Hold an inductive sensor so that it counts the turns of a crank. Heights start at the fixed steel plate under the crank, radii at the crank's axis. The target is a steel roller, 13 mm across, that circles at a radius of 30.6 mm, from 24.5 to 33.5 mm high. Below it turns the crank's disc, 80 mm across, its top 24 mm high, which the sensor must neither touch nor see. The sensor is M8 x 1, 40 mm long, with a 2 mm range, and looks at the axis from about 1 mm outside the roller. Two nuts, 13 mm across flats and 4 mm thick, clamp it. The plate can be tapped for M4 and ends about 67 mm from the axis. Build 200 a year for a dusty indoor machine.

An angle of 3 mm S355 sheet is enough, as it carries only a sensor: laser cut, bent once and powder coated black.

The sensor hole is 31 mm up, a little above the roller's middle. There the 8 mm sensor clears the disc's top by 3 mm and still faces the roller. The upright stands 45 mm from the axis. Its front nut then starts at 41 mm, just outside the disc's 40 mm radius, while the sensor reaches through to 38 mm, 0.9 mm from the roller. The 8.5 mm hole lets the sensor slide until the nuts fix the gap.

The foot points outward and is only 21 mm long, to stay on the plate. Its two M4 holes are 19 mm apart, so a key passes straight down on either side of the sensor. They also lie well clear of the bend. The upright narrows from 32 to 16 mm at the top, where it only has to back the nut.

CAD program (build123d, mm):

```python
"""Count bracket. Origin: on the plate, 45 mm from the crank's axis, under the face that looks at the roller; the foot points outward, to +x."""

from build123d import *

CLEAR = {4: 4.5, 6: 6.6, 8: 9, 10: 11, 12: 13.5}  # clearance holes, ISO 273
SENSOR_HOLE = 8.5
BRACKET_T, BRACKET_W, BRACKET_FOOT, BRACKET_BEND, BRACKET_HEAD = 3.04, 32, 21, 3, 8
BRACKET_SHOULDER, BRACKET_SCREW_X, BRACKET_SCREWS = 16, 15.5, 19
COUNT_H = 31
height = COUNT_H

with BuildPart() as bracket:
    with BuildSketch(Plane.XZ) as section:
        Rectangle(BRACKET_FOOT, BRACKET_T, align=Align.MIN)
        Rectangle(BRACKET_T, height + BRACKET_HEAD, align=Align.MIN)
        fillet(section.vertices().sort_by_distance((BRACKET_T, BRACKET_T, 0))[0], BRACKET_BEND)
        fillet(section.vertices().sort_by_distance((0, 0, 0))[0], BRACKET_BEND + BRACKET_T)
    extrude(amount=BRACKET_W / 2, both=True)
    with BuildSketch(Plane.YZ):  # the upright narrows toward the sensor
        Rectangle(BRACKET_W, 2 * BRACKET_SHOULDER)
        Polygon((-BRACKET_W / 2, BRACKET_SHOULDER), (BRACKET_W / 2, BRACKET_SHOULDER),
                (BRACKET_HEAD, height + BRACKET_HEAD), (-BRACKET_HEAD, height + BRACKET_HEAD), align=None)
    extrude(amount=BRACKET_FOOT, mode=Mode.INTERSECT)
    with Locations((BRACKET_SCREW_X, 0)), GridLocations(0, BRACKET_SCREWS, 1, 2):
        Hole(CLEAR[4] / 2)
    with Locations(Plane.YZ), Locations((0, height)):
        Hole(SENSOR_HOLE / 2)

result = bracket.part
```
